A robot hand carries its controller and leads behind the palm. This part closes them in and holds the power socket. 50 a year, used indoors.

Datum: in the plane of the wrist face, halfway across its width and 2 mm in front of the wrist; x toward the thumb, y from palm to back, z up. Sizes in mm.

- Two palm bosses with M3 threads hold it. Their faces are centred at (−34.5, 21, 24.2), facing outward and 5° down, and at (34.5, 14, 79.5), facing the thumb side.
- The connectors behind the palm reach y = 31.6 at z = 34, and y = 31.0 at z = 42.
- The power socket goes in from inside at x = −22, z = 21. Its M8 thread is 5.5 long and takes a 2 mm nut.
- The thumb swings past the thumb side below z = 36. A USB plug comes in there at z = 19.
- The top is to be closed behind y = 19.5.
- It must come off with one hand tool.

The cover carries little load but has an awkward outline, and 50 a year don't pay for a mould. I print it in PETG, standing on its lower edge, so the walls rise nearly upright. The thumb side starts up to 28.5 mm above the bed and the lip juts 3.6 mm inward, so both are printed on support.

The walls are 2.5 mm thick. With the 2 mm nut, that uses 4.5 of the socket's 5.5 mm thread. The socket's hole is 8.2 mm.

The back leans from y = 40 at the foot toward y = 24.5 at the top. Its inside passes the connectors with 1.2 mm to spare at z = 34, but only 0.2 mm at z = 42, so the plugs must be pushed fully home. The left wall splays by 5° and so lies flat on its boss.

One M3 screw on each side, in a 3.4 mm hole, holds the cover. The thumb side is cut away below z = 36 to 40, which frees the thumb and the USB plug. A lip closes the top behind the fingers.

CAD program (CadQuery, mm):

```python
"""Back cover."""

import math
import cadquery as cq

SIDE_PLAY = 0.25
M3_CLEAR = 3.4
CARRIER_BACK = 15.8
PITCH = 17
FINGERS = {"little": (-1.5 * PITCH, 37.5, 5), "ring": (-0.5 * PITCH, 41.5, 3.5), "middle": (0.5 * PITCH, 45.5, 2), "index": (1.5 * PITCH, 40, 0)}
PLATE_FRONT = CARRIER_BACK + SIDE_PLAY
PLATE_T = 3
PLATE_BACK = PLATE_FRONT + PLATE_T
WRIST_W = 41
WRIST_BACK = 40
SWING_LUG_X = 30.5
COVER_T, COVER_CORNER, COVER_PLAY = 2.5, 5, 0.4
COVER_FRONT, COVER_BACK = [(12, 11.5), (2, 87)], [(40, 11.5), (24.5, 87)]
COVER_TOP, COVER_TOP_TILT = (0, 2.5, 81.5), (7, -2.3)  # its top edge rises toward the back and toward the thumb
COVER_LEFT, COVER_RIGHT, COVER_SPLAY = -35.9, 37, FINGERS["little"][2]
COVER_RIGHT_FOOT = 40
COVER_SCREW_LEFT = (21, 24)
COVER_SCREW_RIGHT = (14, 79.5)
JACK_AT = (-22, 21)
JACK_HOLE = 8.2


def cover_left(z):
    return COVER_LEFT - (z - COVER_BACK[0][1]) * math.tan(math.radians(COVER_SPLAY))


def cover_back(z):
    (y0, z0), (y1, z1) = COVER_BACK
    return y0 + (y1 - y0) * (z - z0) / (z1 - z0)


SPLAY = math.radians(COVER_SPLAY)
LEFT_WALL = cq.Plane(origin=(cover_left(COVER_SCREW_LEFT[1]), *COVER_SCREW_LEFT), xDir=(0, 1, 0), normal=(-math.cos(SPLAY), 0, -math.sin(SPLAY)))
RIGHT_WALL = cq.Plane(origin=(COVER_RIGHT, *COVER_SCREW_RIGHT), xDir=(0, 1, 0), normal=(1, 0, 0))
BACK_LEAN = math.atan2(COVER_BACK[0][0] - COVER_BACK[1][0], COVER_BACK[1][1] - COVER_BACK[0][1])
JACK = cq.Plane(origin=(JACK_AT[0], cover_back(JACK_AT[1]), JACK_AT[1]), xDir=(-1, 0, 0), normal=(0, math.cos(BACK_LEAN), math.sin(BACK_LEAN)))


def cover_section(z, inset, front):
    """The corners of the cover's plan at height z, inset from its outside and starting at y = front."""
    left = cover_left(z) + inset / math.cos(SPLAY)
    right, back, corner = COVER_RIGHT - inset, cover_back(z) - inset / math.cos(BACK_LEAN), COVER_CORNER - 0.6 * inset
    return [(left, front), (right, front), (right, back - corner), (right - corner, back), (left + corner, back), (left, back - corner)]


foot, top = COVER_BACK[0][1], COVER_BACK[1][1]


def cover_body(inset):
    return (
        cq.Workplane("XY", origin=(0, 0, foot))
        .polyline(cover_section(foot, inset, -inset)).close()
        .workplane(offset=top - foot)
        .polyline(cover_section(top, inset, -inset)).close()
        .loft(ruled=True)
    )


cover = cover_body(0).cut(cover_body(COVER_T))

# lip that closes the top behind the fingers
lip_corners = [(x, y, COVER_TOP[2]) for x, y in cover_section(COVER_TOP[2], COVER_T - 0.5, PLATE_BACK + COVER_PLAY)]
lip_face = cq.Face.makeFromWires(cq.Wire.makePolygon(lip_corners, close=True))
lip_way = cq.Vector(0, -math.sin(BACK_LEAN) / 2, math.cos(BACK_LEAN)).normalized()
lip = cq.Solid.extrudeLinear(lip_face, lip_way * (top - COVER_TOP[2]))
cover = cover.union(cq.Workplane(obj=lip))

top_place = (
    cq.Location(COVER_TOP)
    * cq.Location((0, 0, 0), (1, 0, 0), COVER_TOP_TILT[0])
    * cq.Location((0, 0, 0), (0, 1, 0), COVER_TOP_TILT[1])
)
cover = cover.cut(cq.Workplane(cq.Plane(top_place)).rect(200, 200).extrude(50))

side = (
    cq.Workplane("YZ")
    .polyline([*COVER_FRONT, (2 * WRIST_BACK, top), (2 * WRIST_BACK, foot)]).close()
    .extrude(60, both=True)
)
cover = cover.intersect(side)

# open on the thumb side, for the thumb's swing and the USB plug
thumb_side = (
    cq.Workplane("XZ", origin=(0, 2 * WRIST_BACK, 0))
    .polyline([
        (WRIST_W / 2, foot),
        (50, foot),
        (50, COVER_RIGHT_FOOT),
        (COVER_RIGHT - COVER_T - 1, COVER_RIGHT_FOOT),
        (SWING_LUG_X, COVER_RIGHT_FOOT - 4),
        (SWING_LUG_X, foot + 9),
        (WRIST_W / 2, foot + 6),
    ]).close()
    .extrude(2 * WRIST_BACK)
)
cover = cover.cut(thumb_side)

cover = cover.cut(cq.Workplane(JACK).circle(JACK_HOLE / 2).extrude(1.5 * COVER_T, both=True))

for wall in (LEFT_WALL, RIGHT_WALL):
    cover = cover.copyWorkplane(cq.Workplane(wall)).pushPoints([(0, 0)]).cskHole(M3_CLEAR, M3_CLEAR + 0.2, 90, depth=2 * COVER_T)

result = cover
```
